- Lowest member of a sliding machine hood, one under each long side. The hood weighs about 0.8 t (estimate) and is pushed by hand over 2,800.
- Datum: x from the hood's middle, z from the top of the floor track.
- Wheels: two per side at x = ±1,350, with a grooved tread of 90, 104 over the flanges and 40 over the hub. Their axles lie at z = 45.
- Axle bolt: shoulder 16 x 63.5. Its nut seats on the shoulder's end, not on this part.
- Hood posts: 63.5 square, feet at z = 130, centred at x = ±525 and ±1,576.
- Load: 2 kN per wheel.
- Chips and oil on the floor.
- 12 a year.

The rail has to join four posts and house two wheels. A closed tube with the wheels inside does both, and keeps chips off them from the sides and above.

It is sawn from 114.3 x 63.5 tube with a 3.2 wall. The width matches posts and axle shoulder. The height is needed by the wheels: their flanges reach z = 97, while a tube 63.5 high with the same underside would end inside at z = 76.

At 3,215 long the rail ends flush with the outer posts. Its underside runs 15.7 above the track.

Each wheel goes in from below through a slot of 116 x 41, just larger than its 104 x 40. Inside, though, the tube is 57.1 wide, and with nothing beside the hub the hood would wander 4.5 to either side, until the wheels' flanges, 32 wide, rubbed on the slots. So each axle of the front rail, on the side of the hood's lock, gets two loose spacer rings, 22 outside, 16.5 inside and about 8.3 long, one on each side of the hub. They are cut to suit the tube's measured width inside, so that the hub keeps 0.5 of play, and are stuck over the axle holes with grease before the wheel goes in. The rear rail gets none, so that its wheels can float on their axles: the tracks lie 3.7 m apart, and with rings on both sides the hood would jam wherever their distance is out by more than about 1 mm. The 16 mm axle holes pass through both side walls, so each wall takes half the load: 2,000 / (2 x 16 x 3.2) = 20 MPa.

If the inner posts carried everything, bending would be 2 kN x 0.825 m / 32.6 cm³ = 51 MPa. Slots and holes are cut before welding, and paint follows it, with the axle holes plugged: the shoulders have only 0.05 of play in them.

CAD program (FreeCAD, mm):

```python
"""Hood bottom rail, about its own middle: x along it, y up, z across. The track's top lies at y = -72.9."""

import FreeCAD as App
import Part
from FreeCAD import Vector


def both(half):
    return (-half, half)


EAST = Vector(1, 0, 0)
NORTH = Vector(0, 1, 0)
UP = Vector(0, 0, 1)
TUBE_WALL, TUBE_CORNER = 3.2, 5
PLATE_5 = 4.76
POST, KERB = 63.5, 114.3  # square tube of posts and rails; height of the bottom rails
WIDE_BAY = 987
BAY = WIDE_BAY + POST
DECK_Z = 1030
DECK_BEAM_TOP = DECK_Z - PLATE_5
TRACK = 19.05
HOOD_L = 3 * BAY + POST
HOOD_Z = (1060, 4675)
HOOD_WHEEL, HOOD_WHEEL_X, HOOD_WHEEL_SLOT = 90, 1350, (both(58), both(20.5), 6)
AXLE = (16, POST, 12, 18)  # axle bolt: shoulder, its length, thread, its length
HOOD_AXLE_Z = DECK_BEAM_TOP + TRACK + HOOD_WHEEL / 2


def rounded_box(xs, ys, zs, axis, radius):
    """A box over the three spans, with its edges along the axis rounded."""
    box = Part.makeBox(xs[1] - xs[0], ys[1] - ys[0], zs[1] - zs[0], Vector(xs[0], ys[0], zs[0]))
    edges = [e for e in box.Edges if abs(e.tangentAt(e.FirstParameter).dot(axis)) > 0.99]
    return box.makeFillet(radius, edges)


def box_tube(length, high, deep):
    """Hollow section along x, about its middle."""
    outside = rounded_box(both(length / 2), both(high / 2), both(deep / 2), EAST, TUBE_CORNER)
    inside = rounded_box(
        both(length / 2 + TUBE_WALL),
        both(high / 2 - TUBE_WALL),
        both(deep / 2 - TUBE_WALL),
        EAST,
        TUBE_CORNER - TUBE_WALL,
    )
    return outside.cut(inside)


axles = [Vector(x, HOOD_AXLE_Z - HOOD_Z[0] - KERB / 2, 0) for x in both(HOOD_WHEEL_X)]
rail = box_tube(HOOD_L, KERB, POST)
for axle in axles:
    # in the front rail, a loose spacer ring goes inside each of these holes' walls, beside the hub
    rail = rail.cut(Part.makeCylinder(AXLE[0] / 2, 2 * POST, axle - UP * POST, UP))

us, vs, radius = HOOD_WHEEL_SLOT
slot = rounded_box(us, (-KERB, 0), vs, NORTH, radius)
for axle in axles:
    rail = rail.cut(slot.translated(axle))  # the wheels stand out below

result = rail
Part.show(result)
```
